If a robot's lower arm overruns its end stop at full speed, this part has to absorb 4.6 kJ and be thrown away, so that no casting breaks. It stands on a face of the arm, 44 mm wide with its rounded edges and 37 mm flat between them, with an M6 thread 14 mm deep in the middle of that width, 18 mm from the face's free end. Its far end, 76 mm from that face, meets a rubber sleeve of 44 mm on a cross pin, and must be flat there. The arm can run on 38 mm after contact. The pin bears 160 kN at most. Up to 71 kN, from the drive's peak torque and the arm's weight, must leave the part unharmed. There are two on a robot: 400 a year, plus spares.

Absorbing 4.6 kJ in 38 mm takes a mean force of 121 kN, between the 71 kN that must do no harm and the pin's 160. A thin steel tube that folds up on itself can hold such a force over a long stroke; a solid rubber block would not take this energy in the space.

With 36 mm outside and a 4 mm wall, the section is 402 mm². In S235 bar of this thickness it yields at 402 × 225 = 90 kN, and at a tensile strength of 370 MPa the first fold comes at about 149 kN. Bars of this grade can reach 510 MPa, which would overload the pin, so any above 375 MPa must be sorted out, which leaves 9 kN for the screw. The grade begins at 360 MPa, so few heats pass; but 400 tubes take only some 32 m of bar, so a year's need is bought from one heat that has passed a tensile test. The soft grade matters, since the wall has to fold without tearing.

The bore is 66 mm deep, which gives the folds their length, and leaves a closed end 10 mm thick to press on the sleeve. One long M6 screw goes through it, its head sunk 6.5 mm so that the face stays flat. The tube is turned and bored from bar. As the tube folds, the screw's head is pushed out, through the sleeve's 7 mm of rubber, and strikes the steel pin. A screw of class 12.9, as used elsewhere on the robot, bears 20.1 mm² × 1,100 MPa = 22 kN before it yields. That can bring the first fold from 149 to 171 kN, 11 more than the pin bears. So the screw is a soft one, a slotted cheese-head M6 × 80 of class 4.8, which gives way at about 8 kN: 157 in all. A crash test must prove the folding force with the screw in place.

The model, in CadQuery:

```python
"""Crush tube."""

import cadquery as cq

CRUSH_D, CRUSH_WALL, CRUSH_LENGTH, CRUSH_END = 36, 4, 76, 10
EDGE = 0.5
CLEAR, SINK_D, SINK = 6.6, 11, 6.5  # for a soft cheese-head screw, M6 x 80 of class 4.8, since its head strikes the pin as the tube folds

result = (
    cq.Workplane("XY")
    .circle(CRUSH_D / 2)
    .extrude(CRUSH_LENGTH)
    .faces("|Z")
    .edges()
    .chamfer(EDGE)
    .faces("<Z")
    .workplane()
    .hole(CRUSH_D - 2 * CRUSH_WALL, CRUSH_LENGTH - CRUSH_END)
    .faces("<Z")
    .edges(cq.selectors.RadiusNthSelector(0))
    .chamfer(EDGE)
    .faces(">Z")
    .workplane()
    .cboreHole(CLEAR, SINK_D, SINK, CRUSH_END + 1)
)
```
